Design the lid over an 80 A relay's works; it contains the arc. Yearly need: 200,000.

Origin: rocker pivot; Z is up. The floor lies at Z −12, a circuit board at 18.4.

- Rocker pin: 2.8 mm, up to Z 13.5.
- Yokes: 14 mm high about Z 0, outer corners at X ±18, Y −1 and 22.5; hold them without play. Coil to Y 25.
- Leaves and bars' upright ends: X −39.5 to 32, Y −22 to −9, Z to 11.5; left of X −20.5 only to Y −12, right of X 26.5 only to Z 8.5.
- Pusher: 2 mm thick at X 30, slides along Y, top at Z 11.8; guide it.
- Bars, 2.5 mm thick on the floor, leave toward −Y: 16 mm wide at X −31.5, 12 mm at X 20.5.
- Coil tag: 3 mm wide, Z −2 to 2, leaves toward +Y at X −16.2; the coil's two thin wire ends leave under it.
- Floor hooks, 5.6 mm wide, catch at Z −2: (34.5, −20), (34.5, 18), (−5, 29), (−43, −20), (−5, −32).
- Screws, 2.9 mm: (−26.5, −3), (12, 33.5).

An arc and warm copper inside call for a flame-retardant plastic that stays stiff: glass-filled PBT. As a box open toward the floor it leaves the mould in one pull, with walls of 1.5 mm and 0.5 degree of draft.

Inside it is 74.5 x 58 x 24 mm, with the upper left corner left out. Nothing needs that corner, and one screw ear stands there. The roof ends at Z 13.5, 4.9 mm under the board.

Yoke play would come off the contacts' travel. So corner blocks on the roof grip the yokes in seats that flare by 5 degrees; these lead them in and wedge them. A 3 mm hole in the roof is the rocker's bearing, and two ribs 2.3 mm apart guide the pusher.

Notches of 16.2 and 12.2 mm let the bars out with 0.1 mm at each side, which keeps the box nearly closed there. A third lets out the coil tag. The lid is put on over the tag, so this notch has to run down to the floor, and below the tag it is 10 mm high and 3.9 to 4.9 mm wide. Through these 44 mm² hot gas would leave, and the lid alone can't close them. So a tongue that fills the notch up to Z −3 is asked of the floor's designer: at X −16.2, from Y 27.5 to 29, 9 mm high, 1.5 mm thick, 4.5 mm wide at its foot and tapered by 3 degrees at each side. The notch has the same taper and clears it by 0.2 mm at each side. The 1 mm left under the tag, about 4 mm², passes the coil's wires. Without that tongue the lid does not contain the arc. Five ledges outside, 10 mm high, take the hooks; two ears 3 mm thick take the screws.

The part in build123d (millimetres):

```python
"""Relay case."""

import math
from contextlib import contextmanager
from build123d import *

DRAFT = 1
RIB_DRAFT = 0.5
PLAY = 0.2
SHUT_DRAFT = 3
CLEAR_D = 3.2
POLE_PITCH = 26
POLES = [POLE_PITCH * (i - 1.5) for i in range(4)]
BAR_Z = 16
BAR_T = 2.5
BAR_W = 12
SHUNT_L = 12
CARRIER_W = 16
SHUNT_X = POLES[0] + BAR_W / 2 + SHUNT_L / 2
CARRIER_X = SHUNT_X + SHUNT_L / 2 + CARRIER_W / 2
RELAY_H, RELAY_WALL, EAR_T = 12, 1.5, 3
PIVOT = (18.5, 124.5, BAR_Z + RELAY_H)
RELAY_EARS = [(-26.5, -3), (12, 33.5)]
EAR_W = 11
PEG_Y = -29.5
PIVOT_D = 3
ARM = 30
PUSHER_T = 2
PUSHER_Y = -11.5
IRON_T = 2
IRON_H = 14
IRON_R = 1.5
SEAT_DRAFT = 5  # the seats lead the yokes in and wedge them without play
COIL_Y = 15.5
CORE_L = 32
TAG_X = -16.2
TAG_W = 3
TAG_H = 4
ROOT_X = CARRIER_X - PIVOT[0]
TIP_X = POLES[3] - PIVOT[0]
BLADE_START = ROOT_X - CARRIER_W / 2
TONGUE_END = ARM + 2
RELAY_LEFT, RELAY_RIGHT, RELAY_LOW, RELAY_HIGH = BLADE_START - 2, TONGUE_END + 1, PEG_Y - 1, COIL_Y + 12
HOOK_W, HOOK_H = 5, 10
HOOKS = [Pos(x, y, -RELAY_H) * Rot(0, 0, way) * Pos(RELAY_WALL, 0) for x, y, way in
         ((RELAY_RIGHT, -20, 0), (RELAY_RIGHT, 18, 0), (-5, RELAY_HIGH, 90), (RELAY_LEFT, -20, 180), (-5, RELAY_LOW, 270))]


@contextmanager
def pad(start, end, draft=0, plane=Plane.XY, mode=Mode.ADD):
    """Extrudes the sketch drawn inside it from start to end; draft narrows it on the way."""
    with BuildSketch(plane.offset(start)) as sketch:
        yield
    faces = [face if end > start else -face for face in sketch.sketch.faces()]
    extrude(faces, abs(end - start), taper=draft, mode=mode)


def pocket(start, end, draft=0, plane=Plane.XY):
    return pad(start, end, draft, plane, Mode.SUBTRACT)


def discs(d, *places, mode=Mode.ADD):
    with Locations(*places or [(0, 0)]):
        Circle(d / 2, mode=mode)


def plates(size, *places, r=0, grow=0, mode=Mode.ADD):
    w, h = (s + 2 * grow for s in size)
    with Locations(*places or [(0, 0)]):
        RectangleRounded(w, h, r, mode=mode) if r else Rectangle(w, h, mode=mode)


def shape(*corners, mode=Mode.ADD):
    """A polygon; a third number rounds that corner."""
    with BuildSketch() as sketch:
        Polygon(*[corner[:2] for corner in corners], align=None)
        for x, y, radius in (corner for corner in corners if len(corner) == 3):
            fillet(sketch.vertices().sort_by_distance((x, y, 0))[0], radius)
    add(sketch.sketch, mode=mode)


def mirrored(*half):
    return [*half, *[(-x, *rest) for x, *rest in reversed(half)]]


def cove(builder, z, radius):
    """Rounds the edges that the last feature left at that height."""
    fillet(builder.edges(Select.LAST).filter_by_position(Axis.Z, z - 0.01, z + 0.01).filter_by(Plane.XY), radius)


def relay_outline(grow):
    left, step, right, low, waist, high = RELAY_LEFT, -20.5, RELAY_RIGHT, RELAY_LOW, -9.5, RELAY_HIGH
    shape((left - grow, low - grow, 1 + grow), (right + grow, low - grow, 1 + grow), (right + grow, high + grow, 1 + grow),
          (step - grow, high + grow, 1 + grow), (step - grow, waist + grow), (left - grow, waist + grow, 1 + grow))


def relay_seats(side):
    """On floor (-1) and roof (1): corners that hold the yokes, the pusher's guides, the pivot's bearing."""
    x, y0, y1 = CORE_L / 2 + IRON_T, -IRON_T / 2, COIL_Y + IRON_H / 2
    flare = IRON_H / 2 * math.tan(math.radians(SEAT_DRAFT))
    with pad(side * RELAY_H, side * (IRON_H / 2 - 1.5), DRAFT):
        plates((3.6, 5.4), *mirrored((x, y0 + 1), (x, y1 - 1)))
    with pocket(0, side * (IRON_H / 2 + 0.15), SEAT_DRAFT):
        shape(*mirrored((x + flare, y0 - flare, IRON_R + IRON_T + flare), (x + flare, y1 + flare)))
    with pad(side * RELAY_H, side * (RELAY_H - 3)):
        plates((PUSHER_T + 4 + side * 0.6, 20), (ARM, PUSHER_Y + 2))
        plates((PUSHER_T + 0.3, 20), (ARM, PUSHER_Y + 2), mode=Mode.SUBTRACT)
    with pocket(-2 * RELAY_H, 2 * RELAY_H):
        discs(PIVOT_D)
        discs(CLEAR_D, *RELAY_EARS)


def relay_body():
    with BuildPart() as body:
        with pad(-RELAY_H, RELAY_H + RELAY_WALL, RIB_DRAFT):
            relay_outline(RELAY_WALL)
    return body.part


def tag_notch():
    """The bobbin's tag leaves at the far side; below it, a tongue on the floor is to fill the notch."""
    with BuildPart() as notch:
        with pad(-RELAY_H, TAG_H / 2 + PLAY, SHUT_DRAFT):
            plates((TAG_W + 1.9, 2 * RELAY_WALL + 1.6), (TAG_X, RELAY_HIGH))
    return notch.part


with BuildPart() as ledge:
    with pad(0, HOOK_H, RIB_DRAFT):
        plates((2.3, HOOK_W))
with BuildPart() as case:
    add([relay_body(), *[place * ledge.part for place in HOOKS]])
    with pad(-RELAY_H, EAR_T - RELAY_H):
        plates((EAR_W, EAR_W), *RELAY_EARS, r=3)
    with pocket(-RELAY_H, RELAY_H, RIB_DRAFT):
        relay_outline(0)
    cove(case, RELAY_H, RELAY_WALL / 2)
    with pocket(-RELAY_H, BAR_T - RELAY_H):
        plates((CARRIER_W + PLAY, 8), (ROOT_X, PEG_Y))
        plates((BAR_W + PLAY, 8), (TIP_X, PEG_Y))
    add(tag_notch(), mode=Mode.SUBTRACT)
    relay_seats(1)

result = case.part
```
